A glass code disc must follow a motor's rotation without wobble. Design the small shaft that carries it. Distances are from the encoder's mounting face.

Two 688 bearings have 8 mm bores: one inner ring lies from 10 to 5 mm in front of the face, the other from 2 in front to 3 behind. Their inner rings are 10.6 outside. The housing ends 4 behind the face, with a 14.5 opening. The disc, 38 across with a 6 bore and 1 thick, has its front face 6.5 behind; leave it room to be centred on its own track before it is fixed. A board stands in front of the disc, 10 mm from the axis at its nearest.

In front, a coupling hub with an 8 mm bore lies from 10.4 to 16.4, with an M3 set screw at 13.4. Speed reaches 3,000 rpm, temperature about 100 °C; torque is negligible. 3,000 are needed each year.

Runout of the disc's seat matters more than strength here. Stainless 303 turns cleanly and needs no plating that could upset the fits. The journal is turned from bar; the other end is then turned true to it in a collet.

The journal is 7.98, which leaves 0.02 for adhesive in both bearings, so no press force marks them. A 10 mm shoulder stops the rear inner ring and stays clear of the outer one.

Behind the housing the shaft widens to 16, starting 1 mm from the housing's face. This flange supports the glass widely and passes the board, which stays 2 mm away. A 5.9 spigot gives the 6 mm disc 0.1 of play for centring, and stands 1 mm past it.

The front stub ends 15.9 in front, just inside the hub. A flat 0.5 deep takes the set screw, so its mark cannot jam the hub.

The model, in CadQuery:

```python
"""Encoder shaft. z = 0 is the encoder's mounting face, and z runs rearward, toward the disc.
Values named ..._AT are measured from the motor's front mounting face instead, positive forward."""

import cadquery as cq

LEAD_IN = 0.5
BOND_PLAY = 0.02
FRAME_AT, FRAME_L = -20, 155
SMALL_BEARING = (8, 16, 5)  # 688
SPACER = (15.95, 14, 3)  # between the outer rings only; the inner rings are bonded while a 15 N weight presses them toward each other
TIGHT = 0.01
REAR_AT, REAR_T = FRAME_AT - FRAME_L, 6
POST_H = 23
BACK_AT = REAR_AT - REAR_T
STUB_D = 8
STUB_FLAT = 0.5
COUPLING_AT = -176
HUB_L = 6
SLIDER_L = 5
END_FLOAT = 0.6  # between hubs and slider, so that thrust on the motor's shaft can't reach the encoder's bearings
ENCODER_HUB_AT = COUPLING_AT - HUB_L - SLIDER_L - END_FLOAT
ENCODER_AT = BACK_AT - POST_H
HOUSING_T = 4
HOUSING_HUB_L = 10
SMALL_BEARING_Z = 2 * SMALL_BEARING[2] + SPACER[2] - HOUSING_HUB_L
DISC_BORE = 6
DISC_T = 1
DISC_SEAT_D = 16
SHOULDER_D = 10
DISC_PLAY = 0.1  # room to centre the disc on its own track, within 0.002, before its adhesive is cured
DETECTOR_BOARD_T = 0.8
DETECTOR = (4, 4, 1.2)
DETECTOR_GAP = 0.5
DISC_Z = HOUSING_T + DETECTOR_BOARD_T + DETECTOR[2] + DETECTOR_GAP


def encoder_shaft_outline():
    """(radius, z) from the disc's spigot to the coupling."""
    journal, stub, end = (SMALL_BEARING[0] - BOND_PLAY) / 2, STUB_D / 2 - TIGHT, ENCODER_AT - ENCODER_HUB_AT + LEAD_IN
    spigot, top = (DISC_BORE - DISC_PLAY) / 2, DISC_Z + DISC_T + 1
    return [(spigot - 0.3, top), (spigot, top - 0.3), (spigot, DISC_Z), (DISC_SEAT_D / 2, DISC_Z), (DISC_SEAT_D / 2, HOUSING_T + 1), (SHOULDER_D / 2, HOUSING_T + 1),
            (SHOULDER_D / 2, SMALL_BEARING_Z), (journal, SMALL_BEARING_Z), (journal, -HOUSING_HUB_L), (stub, -HOUSING_HUB_L - LEAD_IN), (stub, end + LEAD_IN), (stub - LEAD_IN, end)]


outline = encoder_shaft_outline()
part = (
    cq.Workplane("XZ")
    .polyline([(0, outline[0][1]), *outline, (0, outline[-1][1])])
    .close()
    .revolve(360, (0, 0), (0, 1))
)
flat = (
    cq.Workplane("XY")
    .box(STUB_D, STUB_D, 2 * HUB_L, centered=(False, True, False))
    .translate((STUB_D / 2 - STUB_FLAT, 0, -HOUSING_HUB_L - 1 - 2 * HUB_L))
)

result = part.cut(flat)
```
